Underwater motor housing, 4,000 a year. Datum: propeller axis x, forward; steering axis at x = 0; z up.

- Stator: 96 mm across, x -86 to 4.
- Front bearing: 35 x 10 mm, aft face x 24; slides; spring and shim need 2.2 ahead.
- Bells: rear 106 across at x -111, its spigot in the stator's bore; front 98 spigot ending at x 88. Two M5 through bolts, y = z = ±30.
- Top flat, z 59, cord-sealed: M5 at (-33, ±18), (28, ±28), (73, ±25), (23, ±15), (83, ±14); 32 mm cable fitting at x 52.
- Fin: z -62, M5 at x -97 and -56, y ±12.5.
- Sensor board: x 20, M3 at y ±16.5, z 17.
- Nose seam: x 103 at z -57, 105 at -14, 118 at 10, 127 at 53.

Motor leads up to 5 mm pass forward. Thrust 445 N, torque 10 N m; salt water, 3 m.

Flats, barrel and an inner wall in one watertight piece call for a casting. A356 has little copper, so it stands salt water, and it carries the stator's heat to the sea.

The barrel is 106 mm across, level with the rear bell. The stator's bore is 95.92 mm, a press fit, and leaves 5 mm of wall; the front bore leaves 4 mm. At 3 m, 0.03 MPa x 53 / 4 is only 0.4 MPa.

A 5 mm bulkhead carries the front bearing. Its seat is 35.015 mm, so the ring slides, and 12.2 mm deep for ring, spring and shim. Four 15 mm windows pass the leads, and two 5.9 mm ways the bolts. Cores draw from both ends. Three windows narrow forward, but the one at y -24, z 24 lies partly under the sensor board's boss at y -16.5. If it narrowed forward too, the boss would overhang it by 0.65 mm, and its core couldn't draw aft past the boss. So this window narrows aft, from 15 mm at x 29 to 14.65 at x 24, and the front core forms it. The boss still overhangs it by 0.48 mm, but the front core draws away from the boss.

Seats and flats are machined after casting. The top flat has a groove for the sealing cord. The fin's pad is about 14 mm thick, to hold its blind threads. The top flat's shoulders are heavier, about 20 mm through beside the M5 at (28, ±28); they are the likeliest place for shrinkage, and the fin's pad comes next. Both need a riser or a chill; the model still has neither.

The part in CadQuery (millimetres):

```python
"""Motor housing."""

import math
import cadquery as cq

SIDES = (-1, 1)
LEAD_IN = 0.6
PITCH = {3: 0.5, 4: 0.7, 5: 0.8, 6: 1, 8: 1.25}  # metric coarse threads
CORD_GROOVE = (2.5, 1.6)
BARREL_R, BARREL_REAR, KEEL, KEEL_HALF, KEEL_ANGLE = 53, -111, 57, 19, 41
NOSE_SEAM = [(102, -90), (105, -14), (118, 10), (134, 90)]
PAD = [(-46, -28, 9), (30, -38.5, 60), (94, -33, 28), (94, 33, 28), (30, 38.5, 60), (-46, 28, 9)]
PAD_TOP = 59
SEAL_SIDE = [(-38, -8, 4), (-25, -10, 4), (-22, -21.5, 4), (36, -22.8, 6), (42, -26, 6), (62, -26, 14), (78, -8, 14)]
SEAL_PATH = SEAL_SIDE + [(x, -y, r) for x, y, r in reversed(SEAL_SIDE)]
ENTRY_X = 52
ENTRY_D = 32
PLATE_SCREWS = [(x, s * y) for x, y in ((23, 15), (83, 14)) for s in SIDES]
ADAPTER_SCREWS = [(x, s * y) for x, y in ((-33, 18), (28, 28), (73, 25)) for s in SIDES]
SKEG_FOOT = [(-110, -20, 8), (-32, -20, 18), (-32, 20, 18), (-110, 20, 8)]
SKEG_SEAT = -62
SKEG_BLEND = [(-110.8, -29, 8), (-16, -29, 26), (-16, 29, 26), (-110.8, 29, 8)]  # the skeg's pad sweeps up into the barrel
SKEG_SCREWS = [(x, s * 12.5) for x in (-97, -56) for s in SIDES]
STATOR_D = 96
STACK = (-86, 4)
BULKHEAD = (24, 29)
FRONT_BORE = 98
FRONT_SEAT = 88
FRONT_MOUTH = 99
FRONT_BEARING = (17, 35, 10)
STATOR_SEAT, BEARING_SEAT = STATOR_D - 0.08, FRONT_BEARING[1] + 0.015  # the last is H7: the front bearing's outer ring slides in it as the shaft warms
WAVE_HIGH = 1.7
SHIM = (25, 34.9, 0.5)  # DIN 988, whose outside is 35 d12; it keeps the wave washer's crests off the aluminium
BEARING_FLOOR = BULKHEAD[0] + FRONT_BEARING[2] + WAVE_HIGH + SHIM[2]
TIE_BOLTS = [(s * 30, s * 30) for s in SIDES]
WINDOWS, WINDOW_D = [(-24, 24), (24, -24), (0, -34), (-34, 0)], 15
HALL_BOARD_AT = (0, 23)
HALL_SEAT = 20
HALL_SCREWS = [(s * 16.5, -6) for s in SIDES]
HALL_THREAD = 5.2


def slope(degrees):
    return math.tan(math.radians(degrees))


def outline(corners, z):
    """A closed wire through rounded corners (x, y, radius) at height z."""
    points, turns = [cq.Vector(x, y, z) for x, y, _ in corners], []
    for k, (p, corner) in enumerate(zip(points, corners)):
        a, b, r = (points[k - 1] - p).normalized(), (points[(k + 1) % len(points)] - p).normalized(), corner[2]
        half = a.getAngle(b) / 2
        turns.append((p + a * (r / math.tan(half)), p + (a + b).normalized() * (r / math.sin(half) - r), p + b * (r / math.tan(half))))
    edges = []
    for turn, following in zip(turns, turns[1:] + turns[:1]):
        edges += [cq.Edge.makeThreePointArc(*turn), cq.Edge.makeLine(turn[-1], following[0])]
    return cq.Wire.assembleEdges(edges)


def inset(corners, by, least=0.4):
    """Corners that run anticlockwise, moved in by so much; a rounded one keeps the least radius."""
    points, moved = [cq.Vector(x, y, 0) for x, y, _ in corners], []
    for k, (p, corner) in enumerate(zip(points, corners)):
        a, b = (p - points[k - 1]).normalized(), (points[(k + 1) % len(points)] - p).normalized()
        q = p + cq.Vector(-a.y - b.y, a.x + b.x, 0) * (by / (1 + a.dot(b)))
        moved.append((q.x, q.y, max(corner[2] - math.copysign(1, a.cross(b).z) * by, least)))
    return moved


def peg(d, x0, x1, spot, draft):
    """A round boss or hole along x at spot (y, z), d across at x0, narrowing by the draft toward x1."""
    length = abs(x1 - x0)
    return cq.Solid.makeCone(d / 2, d / 2 - length * slope(draft), length, cq.Vector(x0, *spot), cq.Vector(x1 - x0, 0, 0))


def turned(profile):
    """The solid of a profile (x, radius)."""
    return cq.Workplane("XY").polyline(profile).close().revolve(360, (0, 0, 0), (1, 0, 0))


def tapped(mouth, way, d, depth):
    """A blind tapped hole: the thread, and the tap drill's hole and point beyond it."""
    core, more = d - PITCH[d], 1.5 * PITCH[d] + 0.2
    profile = [(0, 0), (d / 2, 0), (d / 2, depth), (core / 2, depth), (core / 2, depth + more), (0, depth + more + 0.3 * core)]
    hole = cq.Workplane("XZ").polyline(profile).close().revolve(360, (0, 0, 0), (0, 1, 0))
    return hole.val().moved(cq.Plane(mouth, normal=way).location)


def cord_groove(path, face):
    """The groove for a cord along that path, under a face that looks up."""
    width, deep = CORD_GROOVE
    return cq.Solid.extrudeLinear(outline(inset(path, -width / 2), face), [outline(inset(path, width / 2), face)], cq.Vector(0, 0, -deep))


def hall_screws():
    return [(HALL_BOARD_AT[0] + y, HALL_BOARD_AT[1] + z) for y, z in HALL_SCREWS]


def housing_cores():
    """The rooms behind and ahead of the bulkhead, with their lead-ins."""
    front, boss_end = NOSE_SEAM[-1][0], BEARING_FLOOR + 3
    behind = turned([
        (BARREL_REAR, 0),
        (BARREL_REAR, STATOR_SEAT / 2 + LEAD_IN),
        (BARREL_REAR + LEAD_IN, STATOR_SEAT / 2),
        (STACK[1], STATOR_SEAT / 2),
        (STACK[1], 91.5 / 2 - slope(0.6)),
        (BULKHEAD[0], 91.5 / 2 - (BULKHEAD[0] - STACK[1] + 1) * slope(0.6)),
        (BULKHEAD[0], BEARING_SEAT / 2 + LEAD_IN),
        (BULKHEAD[0] + LEAD_IN, BEARING_SEAT / 2),
        (BEARING_FLOOR, BEARING_SEAT / 2),
        (BEARING_FLOOR, 26 / 2 - slope(2)),
        (boss_end, 26 / 2 - 4 * slope(2)),
        (boss_end, 0),
    ])
    for spot in hall_screws():
        behind = behind.cut(cq.Workplane(obj=peg(6.4, HALL_SEAT, BULKHEAD[0], spot, -3)))
    ahead = turned([
        (boss_end, 0),
        (boss_end, 45 / 2 - (boss_end - BULKHEAD[1]) * slope(3)),
        (BULKHEAD[1], 45 / 2),
        (BULKHEAD[1], 95 / 2 - (FRONT_SEAT + 1 - BULKHEAD[1]) * slope(1)),
        (FRONT_SEAT, 95 / 2 - slope(1)),
        (FRONT_SEAT, FRONT_BORE / 2),
        (FRONT_MOUTH - LEAD_IN, FRONT_BORE / 2),
        (FRONT_MOUTH, FRONT_BORE / 2 + LEAD_IN),
        (FRONT_MOUTH, FRONT_BORE / 2 + 0.8),
        (front, FRONT_BORE / 2 + 0.8 + (front - FRONT_MOUTH) * slope(0.7)),
        (front, 0),
    ])
    return behind, ahead


def bulkhead_holes():
    """Cored ways for the motor's leads and the through bolts. The first window lies partly under a boss of the sensor board, so it narrows aft, and the front core forms it."""
    first, *others = WINDOWS
    ways = [peg(d, *BULKHEAD, spot, 2) for d, spots in ((WINDOW_D, others), (5.9, TIE_BOLTS)) for spot in spots]
    return [peg(WINDOW_D, *BULKHEAD[::-1], first, 2)] + ways


def housing_casting():
    # a circle with a flat keel below two creases
    y, z = BARREL_R * math.cos(math.radians(KEEL_ANGLE)), -BARREL_R * math.sin(math.radians(KEEL_ANGLE))
    casting = (
        cq.Workplane("YZ", origin=(BARREL_REAR, 0, 0))
        .moveTo(y, z)
        .threePointArc((0, BARREL_R), (-y, z))
        .lineTo(-KEEL_HALF, -KEEL)
        .lineTo(KEEL_HALF, -KEEL)
        .close()
        .extrude(260)
    )
    ahead_of_seam = cq.Workplane("XZ").polyline(NOSE_SEAM[::-1] + [(300, -90), (300, 90)]).close().extrude(100, both=True)
    pad = cq.Solid.makeLoft([outline(PAD, PAD_TOP), outline(inset(PAD, (PAD_TOP - 30) * slope(-3)), 30)], True)
    skeg_pad = cq.Solid.makeLoft([outline(SKEG_BLEND, -40), outline(SKEG_FOOT, SKEG_SEAT)], True)
    casting = casting.cut(ahead_of_seam).union(cq.Workplane(obj=pad)).union(cq.Workplane(obj=skeg_pad))
    for core in housing_cores():
        casting = casting.cut(core)
    for hole in bulkhead_holes():
        casting = casting.cut(cq.Workplane(obj=hole))
    return casting


def housing_threads():
    """The motor housing's blind threads: (mouth, direction, size, depth)."""
    threads = [((x, y, PAD_TOP), (0, 0, -1), 5, 8.8) for x, y in ADAPTER_SCREWS] + [((x, y, PAD_TOP), (0, 0, -1), 5, 7.4) for x, y in PLATE_SCREWS]
    return threads + [((x, y, SKEG_SEAT), (0, 0, 1), 5, 10.8) for x, y in SKEG_SCREWS] + [((HALL_SEAT, *spot), (1, 0, 0), 3, HALL_THREAD) for spot in hall_screws()]


housing = (
    housing_casting()
    .copyWorkplane(cq.Workplane("XY", origin=(0, 0, PAD_TOP)))
    .pushPoints([(ENTRY_X, 0)])
    .cskHole(ENTRY_D, ENTRY_D + 2 * LEAD_IN, 90, depth=PAD_TOP - 40)
)
for thread in housing_threads():
    housing = housing.cut(cq.Workplane(obj=tapped(*thread)))
housing = housing.cut(cq.Workplane(obj=cord_groove(SEAL_PATH, PAD_TOP)))

result = housing
```
